Design the piece that holds a robot's battery up under its chassis.

- Pack: 74 x 132 x 24, 0.46 kg, with its long edges rounded by 6 and its end edges square. Its centre is the datum, with x across and y along.
- The pack's top lies 2.8 below the chassis plate, on two foam pads that are squeezed from 4 to 2.8 and push it down.
- The plate has four M3 threads, at x = ±45 and y = ±20.
- A socket, 14 x 12, hangs 8 below the pack. It covers x = 17 to 31 and y = 36 to 48, and must stay free for the plug, which is pushed in toward +y with its axis 5 below the pack.
- Pack and holder go in from below through an opening of 100 x 142.
- The robot is carried about and set down hard, so the pack must not slide either way.
- 3,000 a year; there is no money for press tools.

The load is small: 4.5 N of pack and the push of the foam. What matters is to hold the pack on all four sides and leave its socket free.

So the strap is a cross of 1.5 mm steel, laser-cut and bent. The wide band, 56 across, runs under the pack, up both sides and out to the four screws. The narrow one, 30 across, runs lengthwise and turns up 9.5 at each end as a stop. The socket hangs in the corner between them, 2 from the narrow band and 8 from the wide one. The plug comes in under the wide band, whose underside lies 3.5 above the plug's axis.

There is 0.5 of play at each side of the pack, and the foam takes up the height. Over its flanges the strap measures 98, and over its end stops 139, so it passes the opening. All bends have an inside radius of 1.5, which suits standard press brake tools.

The end stops stand 2 from the pack, and each is lined above its bend with 1.5 mm of rubber, 30 x 8 and glued on, which keeps the play at 0.5. With bare stops at 0.5, the bends would begin 1 short of the pack's ends, so its square edges would ride 0.4 up the curves and the pack wouldn't lie on the band. The lining is as thick as the bend's inside radius, so the edges stay on the flat even when the pack has moved through its play.

The model, in FreeCAD:

```python
"""Battery strap. x and y are measured from the pack's centre, but z from the floor, 65.2 below that centre. HATCH_Y is the pack's place in the robot, and cancels out."""

import FreeCAD as App
import Part
from FreeCAD import Vector

M3_CLEAR = 3.4
SHEET = 1.5
HATCH_Y = -96
CHASSIS_Z = 80
BATTERY = (74, 132, 24)
BATTERY_Z = CHASSIS_Z - BATTERY[2] - 2.8
STRAP_W, STRAP_END, STRAP_SCREW_X, STRAP_TAB = 56, 49, 45, 30
STRAP_LINING = SHEET  # rubber, glued inside each end stop and not drawn; as thick as the bend's radius, it keeps the pack's square edge off the bend
STRAP_SCREWS = [(x, HATCH_Y + y) for x in (-STRAP_SCREW_X, STRAP_SCREW_X) for y in (-20, 20)]
X, Y, Z = Vector(1, 0, 0), Vector(0, 1, 0), Vector(0, 0, 1)


def bend(start, end, out, up, t):
    """The right-angle bend at a sheet's edge: start to end lie on its inner face, it runs on along out and turns toward up."""
    start, end = Vector(*start), Vector(*end)
    centre, middle = start + up * t, (out - up).normalize()
    arcs = [Part.Arc(centre - up * r, centre + middle * r, centre + out * r).toShape() for r in (t, 2 * t)]
    ends = [Part.makeLine(centre + way * t, centre + way * (2 * t)) for way in (up * -1, out)]
    return Part.Face(Part.Wire([arcs[0], ends[1], arcs[1], ends[0]])).extrude(end - start)


side, end, t = BATTERY[0] / 2 + 0.5, BATTERY[1] / 2 + 0.5 + STRAP_LINING, SHEET
low, high, half = BATTERY_Z + t, CHASSIS_Z - 2 * t, STRAP_W / 2
flange = STRAP_END - side - 2 * t

strap = Part.makeBox(2 * (side - t), STRAP_W, t, Vector(-(side - t), -half, BATTERY_Z - t))
parts = [Part.makeBox(STRAP_TAB, 2 * (end - t), t, Vector(-STRAP_TAB / 2, -(end - t), BATTERY_Z - t))]
for s in (-1, 1):
    parts += [
        bend((s * (side - t), -half, BATTERY_Z), (s * (side - t), half, BATTERY_Z), X * s, Z, t),
        Part.makeBox(t, STRAP_W, high - low, Vector(s * (side + t / 2) - t / 2, -half, low)),
        bend((s * (side + t), -half, high), (s * (side + t), half, high), Z, X * s, t),
        Part.makeBox(flange, STRAP_W, t, Vector(s * (side + 2 * t + STRAP_END) / 2 - flange / 2, -half, CHASSIS_Z - t)),
        bend((-STRAP_TAB / 2, s * (end - t), BATTERY_Z), (STRAP_TAB / 2, s * (end - t), BATTERY_Z), Y * s, Z, t),
        Part.makeBox(STRAP_TAB, t, 8, Vector(-STRAP_TAB / 2, s * (end + t / 2) - t / 2, low)),
    ]
strap = strap.multiFuse(parts).removeSplitter()
for x, y in STRAP_SCREWS:
    strap = strap.cut(Part.makeCylinder(M3_CLEAR / 2, t, Vector(x, y - HATCH_Y, CHASSIS_Z), Z * -1))

result = strap
Part.show(result)
```
